Close an opening in the side of a robot's trunk, 50 mm long and 33.5 high, between two metal mounts and two flat plates.

Measure from the opening's centre on the trunk's side face. Each mount has a tongue, 3 long and 3 thick, that runs the full height with its middle 5 mm inside the face. Compressed foam, 1.35 thick, must seal the gap all round. On one robot side an antenna, 25 x 23 x 2.5, sticks to the inner face and must not have metal in front of it.

A stone may knock it inward with 100 N. Dust and splashes, no wading. The fitter pushes mounts and walls together lengthwise. 80 a year.

An antenna behind it rules out metal, and 80 a year won't pay for a mould, so the wall is printed in PA12 nylon powder.

Taking the foam off the opening leaves 47.3 x 30.8 mm. The panel is 3 mm thick: 100 N in the middle of a 45 mm span gives 1,125 / 46 = 24 MPa. The ends thicken to 9 mm over a length of 5, to fork round the tongues. Between them 37.3 mm stay flat for the antenna.

The grooves are 3.4 mm wide, 0.2 of play a side, and 1.85 deep, so the tongue stops 0.2 short and the foam sets the gap. They run the full height and hold the wall both inward and outward without a screw. The inner lip has a lead-in for the tongue; the outer lip stays square, as the foam bears there.

The model, in CadQuery:

```python
"""Side wall."""

import cadquery as cq

THICKNESS = 39.5
PLATE_T = 3
ROOM_H = THICKNESS - 2 * PLATE_T
HIP_PITCH = 120
PRINT_GAP = 0.2  # play a side on printed pieces
MOUNT_T = 10
CORNER_BACK = 44
MIDDLE_HALF = 26
TONGUE_L = 3
TONGUE_T = 3
GASKET_GAP = 1.35
WALL_H = ROOM_H - 2 * GASKET_GAP
SIDE_L = HIP_PITCH - CORNER_BACK - MIDDLE_HALF - 2 * GASKET_GAP
SIDE_T, FORK_L, FORK_T = 3, 5, 9
GROOVE_DEPTH = TONGUE_L - GASKET_GAP + PRINT_GAP


def groove(x, z, width, depth):
    """Grooves at x and -x that run the wall's height. The inner lip has the lead-in for the mount's tongue; the outer one carries the gasket."""
    flare, low, high = 0.5, z - width / 2, z + width / 2
    section = [(x, high), (x - depth, high), (x - depth, low), (x - flare, low), (x, low - flare)]
    return (
        cq.Workplane("XZ")
        .polyline(section)
        .close()
        .extrude(WALL_H / 2, both=True)
        .mirror("YZ", union=True)
    )


wall = (
    cq.Workplane("XY")
    .rect(SIDE_L, WALL_H)
    .extrude(-SIDE_T)
    .pushPoints([(-(SIDE_L - FORK_L) / 2, 0), ((SIDE_L - FORK_L) / 2, 0)])
    .rect(FORK_L, WALL_H)
    .extrude(-FORK_T)
    .cut(groove(SIDE_L / 2, -MOUNT_T / 2, TONGUE_T + 2 * PRINT_GAP, GROOVE_DEPTH))
)

result = wall
```
